- Covers a turning shaft coupling at the end of a pallet conveyor, from above, behind and below. A fence protects the front.
- Datum: the shaft axis at the coupling's middle.
- Coupling: 65 mm diameter, 90 mm long.
- Fixed plates stand 65 mm to either side. Round the coupling they reach 36 mm above the axis, 45 mm below it and 75 mm behind it. The shaft lies in a slot 40 mm wide that is open at each plate's top. Bolt heads stand 9 mm inward from them, level with the axis and 49.5 mm in front of it and behind it.
- Beyond each plate, 4 mm off, the next guard begins, with the same section. The plates are 10 mm thick.
- Pallets slide past 47 mm above the axis.
- A cross tube has its rear face 120 mm in front of the axis, with two M6 threads 108 mm below the axis and 31 mm either side of the middle.
- The cover must come off for service from behind.
- Light knocks only; paper dust. Ten a year.

The coupling needs a cover open toward the front, carried from one side, so a single folded strip does it. It is 3 mm S235, laser cut, bent three times and painted.

The sheet starts as a flange on the cross tube, runs back under the coupling, rises behind it and turns forward over the top. Its upper face is 42 mm above the axis, 5 mm below the passing pallets, and its inner face clears the coupling by 6.5 mm. Behind there is 47 mm of room. With its front open, the strip can be drawn off to the rear.

It is 150 mm wide, out to the side plates' far faces, which leaves 4 mm to each next guard: small enough to keep fingers out, large enough to fit without scraping. It passes 3 mm above the plates and 5 mm behind them. At the cross tube, where the plates run down past the floor, both corners are notched 45 mm deep. That leaves 4 mm beside each plate and about 6 mm behind it, over 80 mm from the coupling. Two 6.6 mm holes take the M6 screws. The top stops 35 mm in front of the axis, just past the coupling's edge, so the space ahead of it stays open.

A strip that ends inside the plates, 122 mm wide, leaves an 18 mm slot to each next guard. Round the coupling the plates end 45 mm below the axis, while the floor lies 88 mm below it, so from below a finger fits that slot and reaches the turning coupling some 60 mm further in. From above, a finger fits the same gap, passes down the plate's open slot and reaches the turning shaft 30 mm below, and the coupling's end beside it.

The plates keep the top off the coupling: pressed down 3 mm, it lies on them, still 3.5 mm above the coupling. A 1.5 mm strip that ends inside the plates has nothing to catch it: about 30 N on its top, a light push of the hand, bends it down its 8 mm on to the coupling. The thickness keeps the top off the plates. At the full width a 1.5 mm sheet has 4.5 mm of room above them, but under 20 N uses that up. The 3 mm sheet is eight times as stiff, and takes about 90 N above the axis before it touches them.

The model, in FreeCAD:

```python
"""Middle guard.

x is across, y runs to the rear and z up from the floor. The brief's datum, the shaft axis at the coupling's middle, lies at (125, 1560, 613).
"""

import math

import FreeCAD as App
import Part
from FreeCAD import Vector

BASE_TUBE = (80, 80, 3)
BEARER_TUBE = (40, 80, 3)
STRINGER_TUBE = (40, 80, 2)
CLEAR = {4: 4.5, 5: 5.5, 6: 6.6, 8: 9, 10: 11, 12: 14, 14: 15.5}  # ISO 273 clearance holes
POST = BASE_TUBE[0]
LOW_Z = 326
LOW_TOP = LOW_Z + POST / 2
SHOE = (104, 60, 6)
STRINGER_BOTTOM = LOW_TOP + SHOE[2]
STRINGER_TOP = STRINGER_BOTTOM + STRINGER_TUBE[1]
BEARERS_Y = (-1450, -560, 160, 1420)
BED_BEARER_X = (-700, 620)
STRIP_TOP = 655
MIDDLE_CHEEKS_X = (50, 190)  # beside the coupling
CHEEK_T = 10
GUARD_T, GUARD_Y, GUARD_Z, GUARD_SCREW_Z = 3, (1525, 1640), 525, 505  # round the drive shaft
GUARDS_X = [(a + 4, b - 4) for a, b in zip((BED_BEARER_X[0], *[x + CHEEK_T for x in MIDDLE_CHEEKS_X]), (*MIDDLE_CHEEKS_X, BED_BEARER_X[1]))]
GUARD_SCREWS_X = [x for a, b in GUARDS_X for x in (a + 30, b - 30)]
GUARD_NOTCH = (CHEEK_T + 8, 45)  # passes a cheek where it runs down to the cross tube
REAR = Vector(0, 1, 0)


def block(xs, ys, zs):
    """A box between two values on each axis."""
    return Part.makeBox(xs[1] - xs[0], ys[1] - ys[0], zs[1] - zs[0], Vector(xs[0], ys[0], zs[0]))


def about(middle, size):
    return (middle - size / 2, middle + size / 2)


def rounded(points, radii):
    """A face with its corners rounded; the first corner stays sharp."""
    edges, last = [], points[0]
    for k in range(1, len(points)):
        p, r = points[k], radii[k]
        if r == 0:
            edges.append(Part.LineSegment(last, p).toShape())
            last = p
            continue
        u = (points[k - 1] - p).normalize()
        v = (points[(k + 1) % len(points)] - p).normalize()
        half = u.getAngle(v) / 2
        start, end = p + u * (r / math.tan(half)), p + v * (r / math.tan(half))
        middle = p + (u + v).normalize() * (r / math.sin(half) - r)
        edges.append(Part.LineSegment(last, start).toShape())
        edges.append(Part.Arc(start, middle, end).toShape())
        last = end
    edges.append(Part.LineSegment(last, points[0]).toShape())
    return Part.Face(Part.Wire(edges))


def folded(x, points, t, r):
    """The section of a sheet t thick that lies left of the line through points, with inside radius r."""
    line = [Vector(x, y, z) for y, z in points]
    ways = [(b - a).normalize() for a, b in zip(line, line[1:])]
    lefts = [Vector(0, -w.z, w.y) for w in ways]
    back = [p + (a + b) * (t / (1 + a.dot(b))) for p, a, b in zip(line, lefts[:1] + lefts, lefts + lefts[-1:])]
    line_radii, back_radii = [0], [0]
    for a, b in zip(ways, ways[1:]):
        outer, inner = (line_radii, back_radii) if a.cross(b).x > 0 else (back_radii, line_radii)
        inner.append(r)
        outer.append(r + t)
    line_radii.append(0)
    back_radii.append(0)
    return rounded(line + back[::-1], line_radii + back_radii[::-1])


def drive_guard(left, right):
    """A strip bent round the drive shaft, its front corners notched for the plates beside the coupling. The cuts for belts and for a further plate fall outside this guard's width."""
    root, (front, rear) = BEARERS_Y[3] + BEARER_TUBE[0] / 2, GUARD_Y
    section = [(front, STRIP_TOP - GUARD_T), (rear, STRIP_TOP - GUARD_T), (rear, GUARD_Z), (root, GUARD_Z), (root, GUARD_SCREW_Z - 14)]
    part = folded(left, section, GUARD_T, GUARD_T).extrude(Vector(right - left, 0, 0))
    for x in MIDDLE_CHEEKS_X:
        part = part.cut(block(about(x + CHEEK_T / 2, GUARD_NOTCH[0]), (root, root + GUARD_NOTCH[1]), (STRINGER_TOP, GUARD_Z)))
    for x in [screw for screw in GUARD_SCREWS_X if left < screw < right]:
        part = part.cut(Part.makeCylinder(CLEAR[6] / 2, GUARD_T, Vector(x, root, GUARD_SCREW_Z), REAR))
    return part


result = drive_guard(MIDDLE_CHEEKS_X[0], MIDDLE_CHEEKS_X[1] + CHEEK_T)  # out to the plates' far faces, 4 from the next guards
Part.show(result)
```
